Inside a sealed drive unit, this part fixes a small motor to the unit's lid and steadies one end of a gear pin.

Datum: centre of the motor's front face; z toward the lid; x through the motor's screw holes; mm.
- Motor: Ø27.7 can, Ø10 boss 2 high, two M2.5 holes at x ±8, 3 deep.
- Lid: two posts, Ø5.2 with 2.15 pilot holes, at radius 18.6, at 0° and 230° from x; they end at z 2.
- Gear pin: Ø2, at (−10.25, 7.16), ending at z 2.6. Its gears load it with up to 15 N, shared with the lid.
- The gear on that pin has radius 10.3 and starts at z 4.6. The motor's pinion, Ø6.3, starts at z 3.
- The housing leaves a radius of 25.
- The motor runs warm. The gear centres must hold.
- 200,000 a year.

Gear centres decide this part: motor, posts and pin must be located by one piece. A Ø10.1 bore centres the motor on its boss, collars 1.2 mm high fit round the ends of the posts, and a boss holds the pin over 1.4 mm, beyond a lead-in of 0.4 mm. The screws only clamp.

The plate is 2 mm thick, because the posts end there and the screw heads must pass under the gear. An M2.5 head 2.1 mm high ends at z 4.1, half a millimetre short of it. A 2.5 mm plate would bring them into contact. An M2.5 × 5 screw then uses the full 3 mm of thread.

Glass-filled PA6 stays stiff beside a warm motor. The plate is a Ø30 disc with two ears, and reaches a radius of 22.5 at the collars. It is injection moulded, parted at the motor's face, and every hole runs along the draw, so the tool has no slides.

The model, in FreeCAD:

```python
"""Motor plate. A collar on each ear fits round a post of the lid. The motor's front face, z 0 in the brief, lies at z = -22 here."""

import FreeCAD as App
import Part
from FreeCAD import Vector
from math import acos, cos, degrees, radians, sin, tan

WALL = 2
CLEAR = 2.9
BOSS = 5.2
PLATE_Z, PLATE_R, POST_R, POST_ANGLES = -22, 15, 18.6, (0, 230)
PLATE_SCREWS = [(POST_R * cos(radians(a)), POST_R * sin(radians(a))) for a in POST_ANGLES]
MOTOR_SCREW_X = 8
POD_STAGES = ((0.5, 10, 40), (0.6, 9, 30), (0.8, 10, 22))


def spacing(stage):
    return stage[0] * (stage[1] + stage[2]) / 2


def corner_angle(a, b, opposite):
    return degrees(acos((a * a + b * b - opposite * opposite) / (2 * a * b)))


def polar(r, angle):
    return r * cos(radians(angle)), r * sin(radians(angle))


OUTPUT_XY = (0, spacing(POD_STAGES[2]))
POD_IDLER_XY = polar(spacing(POD_STAGES[0]), 90 + corner_angle(spacing(POD_STAGES[0]), OUTPUT_XY[1], spacing(POD_STAGES[1])))
PIN_D = 2


def mirrored(spots):
    return [(s * x, y) for x, y in spots for s in (1, -1)]


def pin(at, z0, z1, d, draft=0):
    """A round of diameter d at z0 that grows by the draft toward z1."""
    base, way, high = Vector(at[0], at[1], z0), Vector(0, 0, z1 - z0), abs(z1 - z0)
    if draft:
        return Part.makeCone(d / 2, d / 2 + high * tan(radians(draft)), high, base, way)
    return Part.makeCylinder(d / 2, high, base, way)


def seat(at, z0, z1, d):
    """A hole with its lead-in at z0."""
    way = 1 if z1 > z0 else -1
    lead_in = Part.makeCone(d / 2 + 0.3, d / 2, 0.4, Vector(at[0], at[1], z0), Vector(0, 0, way))
    return lead_in.fuse(pin(at, z0 + 0.4 * way, z1, d))


def bore(z0, z1, d):
    """A through hole with a lead-in at z0."""
    return seat((0, 0), z0, z1, d)


outline = [(9, -8), (POST_R, -3.7), (POST_R, 3.7), (9, 8), (9, -8)]
ear = Part.Face(Part.makePolygon([Vector(x, y, PLATE_Z) for x, y in outline])).extrude(Vector(0, 0, WALL))

plate = pin((0, 0), PLATE_Z, PLATE_Z + WALL, 2 * PLATE_R, -1)
plate = plate.fuse(pin(POD_IDLER_XY, PLATE_Z + 4.4, PLATE_Z + 1, 4.6, 1))
ears = [ear.rotated(Vector(0, 0, 0), Vector(0, 0, 1), angle) for angle in POST_ANGLES]
collars = [pin(at, PLATE_Z, PLATE_Z + WALL + 1.2, BOSS + 2.6, -1) for at in PLATE_SCREWS]
plate = plate.multiFuse(ears + collars).removeSplitter()

holes = [bore(PLATE_Z, PLATE_Z + 3, 10.1), seat(POD_IDLER_XY, PLATE_Z + 4.4, PLATE_Z + 2.5, PIN_D + 0.05)]
holes += [seat(at, PLATE_Z + WALL + 1.2, PLATE_Z + WALL, BOSS + 0.1) for at in PLATE_SCREWS]
holes += [pin(at, PLATE_Z - 1, PLATE_Z + 3, CLEAR) for at in PLATE_SCREWS + mirrored([(MOTOR_SCREW_X, 0)])]
for hole in holes:
    plate = plate.cut(hole)

result = plate.removeSplitter()
Part.show(result)
```
